At the driven end of a linear stage, this part joins motor, screw bearings and base. Measure x from the base's end face toward the motor, heights from the mounting plane.
- Base: M4 threads at ±20.5, height 12.5; 3 mm pins, 5 mm proud, at ±21, height 4.5. Its channel is 29.2 wide between raceways, floor at 3.2, top at 27.5.
- The part must shift 0.2 mm each way to line up the screw, 12 mm across, axis height 20.5.
- Two bearings, 22 mm outside, fill x = 9 to 21; an M24 × 1 ring clamps them, to 30.5, and an M3 set screw from above locks it at x = 22.8. A shim 14 across turns with the screw at x = 7.5 to 9.
- Coupling 20 across, x = 39 to 62; its screws at 43.2 and 57.8 are tightened from above, and so is the set screw of the bearings' locknut, at 36.
- Motor face at x = 74: pilot 30, two M4 on a 46 circle.
- An end buffer stands at x = −4, with 3 mm pegs ±6.1 beside and 6.1 below the axis. It strikes with 2.9 kN. Screw thrust is up to 0.9 kN.
- A strip clamp needs M4 at x = 1, ±8.5, height 27.5.
- Height at most 50, width 65. 1,500 yearly.

A closed body with one deep chamber suits a casting, and 1,500 a year pays for a gravity die but not a pressure die. A356 is machined at the fits and painted elsewhere.

Motor pilot, ring thread and bearing seat are all bored from the rear, so they share one axis. The 30 mm chamber keeps 5 mm of metal below it. A 4 mm tongue enters the base's channel with 0.2 mm to spare at each side, and gives the buffer solid metal to stand on.

The M4 clearance holes are 4.5 mm and the pin holes 3.4 mm, so the pins carry the housing while it is shifted into line. Long counterbores bring the screw heads to x = 32. With the lever from the buffer down to the foot, each M4 takes about 2.0 kN, or 230 MPa on 8.78 mm².

An opening of 26.5 × 22.6 mm gives a key access to both coupling screws and to the locknut's set screw. A recess round it takes a window. The nose slopes down to the base's ridge, and the top is at 42.5 mm.

CAD program (CadQuery, mm):

```python
"""Housing."""

from math import radians, sqrt, tan
import cadquery as cq

STROKE = 250
BODY_L = STROKE + 216
AXIS_Z = 20.5  # screw and motor
DRAFT = 1
PITCH = {1.6: 0.35, 2: 0.4, 2.5: 0.45, 3: 0.5, 4: 0.7, 5: 0.8}  # ISO coarse threads
CLEARANCE = {1.6: 1.8, 2: 2.2, 2.5: 2.9, 3: 3.4, 4: 4.5}
CAP_L, HOUSING_L = 10, 74
BASE_L = BODY_L - CAP_L - HOUSING_L
HOUSING_X = CAP_L + BASE_L
BASE_W = 58
FOOT_W = 52
BAND_Z, LEDGE_Z, RIDGE_Z = 7.5, 18, 27.5
LEDGE_EDGE = 1
FLOOR_Z = 3.2
SLOT_Z = 12.8
SLOT_H = 5.7
SLOT_DEPTH = 4
UPPER_SCREW = (20.5, 12.5)
PIN_AT = (21, 4.5)
PIN_D = 3
PIN_L = 10
PIN_DEPTH = 5
PIN_LEAD_IN = 0.3
PIN_HOLE_L = PIN_L - PIN_DEPTH + 1
FLOAT = 0.2  # the housing shifts so far each way on the base's end, to line up the screw
RACE_FACE_Y = 14.6
SCREW_WAY_D = 12.4
BUFFER_PEG_D = 3
BUFFER_PEG_L = 4
BUFFER_PEG_PCD = 17.2
BUFFER_PEGS = [(s * BUFFER_PEG_PCD / sqrt(8), -BUFFER_PEG_PCD / sqrt(8)) for s in (-1, 1)]
PILOT_W, PILOT_Z = 2 * (RACE_FACE_Y - FLOAT), FLOOR_Z + 2 * FLOAT  # the tongue enters between the raceways
TONGUE_L, TONGUE_EDGE = 4, 0.5
FIXED_BEARING, FIXED_BEARING_X = (10, 22, 6), HOUSING_X + 9  # 7900, a pair
SHIM_T = 1.5
RETAINER_D = 24
RETAINER_PITCH = 1
LEAD_IN = 0.5  # bores and seats
HOUSING_Z, HOUSING_H, HOUSING_CORNER, HOUSING_EDGE, HOUSING_STOCK = 0.5, 42.5, 5, 1, 1.1
NOSE_L, NOSE_R = 19, 42
CHEEK_Y, CHEEK_L, CHEEK_R = 18, 21, 36  # the nose narrows to the ridge
EAR_L, EAR_RUN_OUT = 6, 18
NOTCH_L, NOTCH_W, NOTCH_R = 6.3, 34, 1.6
WINDOW_X, WINDOW_L, WINDOW_W, WINDOW_T, WINDOW_R, WINDOW_PLAY = 47.3, 42, 37.5, 2, 2.8, 0.2
WINDOW_SCREW_PITCH = (34, 30)
WINDOW_THREAD_L = 5
OPENING_L, OPENING_W, OPENING_R, OPENING_Z = 26.5, 22.6, 3, 29.5
LOCK_SCREW_X = 22.8
PILOT_D, CHAMBER_X = 30, 31.5
SEAT_X, SEAT_END_X, RETAINER_THREAD_X = FIXED_BEARING_X - HOUSING_X, 21.5, 23.5
RELIEF_D, RELIEF_DEPTH = 18.5, SHIM_T + 0.4
HOUSING_SCREW_X, HOUSING_SCREW_WAY_D = 32, 7.5
CLAMP_PITCH = 17
CLAMP_THREAD_L = 5.8
CLAMP_XS = (13, HOUSING_X + 1)
MOTOR_PCD = 46
MOTOR_SCREWS = [(-s * MOTOR_PCD / sqrt(8), s * MOTOR_PCD / sqrt(8)) for s in (1, -1)]
MOTOR_THREAD_L = 7.2
SIDES = (-1, 1)


def across(x):
    """The plane square to the travel at x; its sketches are in y and z."""
    return cq.Workplane("YZ", origin=(x, 0, 0))


def level(z):
    return cq.Workplane("XY", origin=(0, 0, z))


def drill_depth(size, thread_l):
    """A blind tapped hole is drilled two pitches deeper than its thread."""
    return thread_l + 2 * PITCH[size]


def tapped(points, size, thread_l):
    """Tapped holes, down from the points' workplane."""
    thread = points.circle(size / 2).extrude(-thread_l)
    drill = points.circle((size - PITCH[size]) / 2).extrude(-drill_depth(size, thread_l))
    return thread.union(drill)


def pair(y, z):
    return [(s * y, z) for s in SIDES]


def housing_casting():
    """The housing's outside as it leaves the die, parted at the underside of its ears."""
    lean = (HOUSING_H - BAND_Z) * tan(radians(DRAFT))
    front, back, side = -2 * lean, HOUSING_L + lean + HOUSING_STOCK, FOOT_W / 2

    def plan():
        return (
            level(BAND_Z)
            .moveTo(front, -side)
            .lineTo(back - HOUSING_CORNER, -side)
            .tangentArcPoint((back, -side + HOUSING_CORNER), relative=False)
            .lineTo(back, side - HOUSING_CORNER)
            .tangentArcPoint((back - HOUSING_CORNER, side), relative=False)
            .lineTo(front, side)
            .close()
        )

    casting = plan().extrude(HOUSING_H - BAND_Z, taper=DRAFT)
    casting = casting.union(plan().extrude(HOUSING_Z - BAND_Z, taper=DRAFT))

    nose = (
        cq.Workplane("XZ", origin=(0, BASE_W, 0))
        .moveTo(0, RIDGE_Z)
        .radiusArc((NOSE_L, HOUSING_H), NOSE_R)
        .lineTo(NOSE_L, HOUSING_H + 1)
        .lineTo(-3, HOUSING_H + 1)
        .lineTo(-3, RIDGE_Z)
        .close()
        .extrude(2 * BASE_W)
    )
    casting = casting.cut(nose)
    for s in SIDES:
        cheek = (
            level(LEDGE_Z)
            .moveTo(0, s * CHEEK_Y)
            .radiusArc((CHEEK_L, s * FOOT_W / 2), s * CHEEK_R)
            .lineTo(CHEEK_L, s * BASE_W)
            .lineTo(-3, s * BASE_W)
            .lineTo(-3, s * CHEEK_Y)
            .close()
            .val()
        )
        way = cq.Vector(0, -s * tan(radians(DRAFT)), 1) * (HOUSING_H - LEDGE_Z + 1)
        casting = casting.cut(cq.Workplane(obj=cq.Solid.extrudeLinear(cheek, [], way)))

    casting = (
        casting.edges()
        .filter(lambda e: e.BoundingBox().zmin > RIDGE_Z - 0.1 and e.BoundingBox().zmax > HOUSING_H - 1)
        .filter(lambda e: abs(e.Center().y) > 1 or e.Center().x > CHEEK_L)
        .fillet(HOUSING_EDGE)
    )

    ear = [(front, BASE_W / 2), (EAR_L, BASE_W / 2), (EAR_RUN_OUT + 4, FOOT_W / 2 - 1)]
    ears = (
        level(BAND_Z)
        .polyline([(x, -y) for x, y in ear] + ear[::-1])
        .close()
        .extrude(LEDGE_Z - BAND_Z, taper=DRAFT)
    )
    casting = casting.union(ears)
    for s in SIDES:  # the ledges' chamfer runs on
        casting = casting.cut(
            across(-3)
            .polyline([
                (s * (BASE_W / 2 - LEDGE_EDGE), LEDGE_Z),
                (s * BASE_W / 2, LEDGE_Z - LEDGE_EDGE),
                (s * BASE_W / 2, LEDGE_Z),
            ])
            .close()
            .extrude(EAR_RUN_OUT)
        )
    return casting


housing = housing_casting().intersect(
    cq.Workplane().box(HOUSING_L, 2 * BASE_W, 2 * HOUSING_H, centered=(False, True, False))
)

# it enters the base's channel, and takes the buffer and the strip clamp's screws
tongue = (
    cq.Workplane()
    .box(TONGUE_L, PILOT_W, RIDGE_Z - PILOT_Z, centered=(False, True, False))
    .edges("|X and <Z")
    .chamfer(TONGUE_EDGE)
    .translate((-TONGUE_L, 0, PILOT_Z))
)
housing = housing.union(tongue)
housing = housing.cut(
    across(-TONGUE_L).center(0, AXIS_Z).pushPoints(BUFFER_PEGS).circle(BUFFER_PEG_D / 2).extrude(BUFFER_PEG_L + 0.5)
)

# screw way, shim relief, bearing seat, retainer thread, chamber and motor pilot
bore = (
    cq.Workplane("XZ", origin=(0, 0, AXIS_Z))
    .polyline([
        (-TONGUE_L, 0),
        (-TONGUE_L, SCREW_WAY_D / 2 + PIN_LEAD_IN),
        (-TONGUE_L + PIN_LEAD_IN, SCREW_WAY_D / 2),
        (SEAT_X - RELIEF_DEPTH, SCREW_WAY_D / 2),
        (SEAT_X - RELIEF_DEPTH, RELIEF_D / 2),
        (SEAT_X, RELIEF_D / 2),
        (SEAT_X, FIXED_BEARING[1] / 2),
        (SEAT_END_X - LEAD_IN, FIXED_BEARING[1] / 2),
        (SEAT_END_X, (RETAINER_D - RETAINER_PITCH) / 2),
        (RETAINER_THREAD_X, (RETAINER_D - RETAINER_PITCH) / 2),
        (RETAINER_THREAD_X, RETAINER_D / 2),
        (CHAMBER_X - LEAD_IN, RETAINER_D / 2),
        (CHAMBER_X, RETAINER_D / 2 + LEAD_IN),
        (CHAMBER_X, PILOT_D / 2),
        (HOUSING_L - LEAD_IN, PILOT_D / 2),
        (HOUSING_L, PILOT_D / 2 + LEAD_IN),
        (HOUSING_L, 0),
    ])
    .close()
    .revolve(360, (0, 0), (1, 0))
)
housing = housing.cut(bore)

housing = (
    housing
    .cut(tapped(across(HOUSING_L).center(0, AXIS_Z).pushPoints(MOTOR_SCREWS), 4, MOTOR_THREAD_L))
    .cut(
        across(HOUSING_L)
        .pushPoints(pair(*UPPER_SCREW))
        .circle(HOUSING_SCREW_WAY_D / 2)
        .extrude(HOUSING_SCREW_X - HOUSING_L)
    )
    .cut(across(0).pushPoints(pair(*UPPER_SCREW)).circle(CLEARANCE[4] / 2).extrude(HOUSING_SCREW_X))
)
pin_hole_d = PIN_D + 2 * FLOAT
housing = (
    housing
    .copyWorkplane(cq.Workplane(cq.Plane((0, 0, 0), (0, -1, 0), (-1, 0, 0))))
    .pushPoints(pair(*PIN_AT))
    .cskHole(pin_hole_d, pin_hole_d + 2 * PIN_LEAD_IN, 90, depth=PIN_HOLE_L)
)

# the T-slots in the base's sides run out in the ears
housing = housing.cut(
    across(0).center(0, SLOT_Z).rarray(BASE_W, 1, 2, 1).rect(2 * SLOT_DEPTH, SLOT_H).extrude(EAR_L)
)

notch = level(RIDGE_Z).rect(2 * NOTCH_L, NOTCH_W).extrude(HOUSING_H).edges("|Z").fillet(NOTCH_R)
clamp_screws = level(RIDGE_Z).center(CLAMP_XS[1] - HOUSING_X, 0).rarray(1, CLAMP_PITCH, 1, 2)
housing = housing.cut(notch).cut(tapped(clamp_screws, 4, CLAMP_THREAD_L))

window = (
    level(HOUSING_H)
    .center(WINDOW_X, 0)
    .rect(WINDOW_L + 2 * WINDOW_PLAY, WINDOW_W + 2 * WINDOW_PLAY)
    .extrude(-WINDOW_T)
    .edges("|Z")
    .fillet(WINDOW_R + WINDOW_PLAY)
)
opening = (
    level(HOUSING_H)
    .center(WINDOW_X, 0)
    .rect(OPENING_L, OPENING_W)
    .extrude(OPENING_Z - HOUSING_H)
    .edges("|Z")
    .fillet(OPENING_R)
)
window_screws = level(HOUSING_H - WINDOW_T).center(WINDOW_X, 0).rarray(*WINDOW_SCREW_PITCH, 2, 2)
housing = housing.cut(window).cut(opening).cut(tapped(window_screws, 2, WINDOW_THREAD_L))
housing = housing.cut(level(HOUSING_H).center(LOCK_SCREW_X, 0).circle(3 / 2).extrude(AXIS_Z - HOUSING_H))

result = housing
```
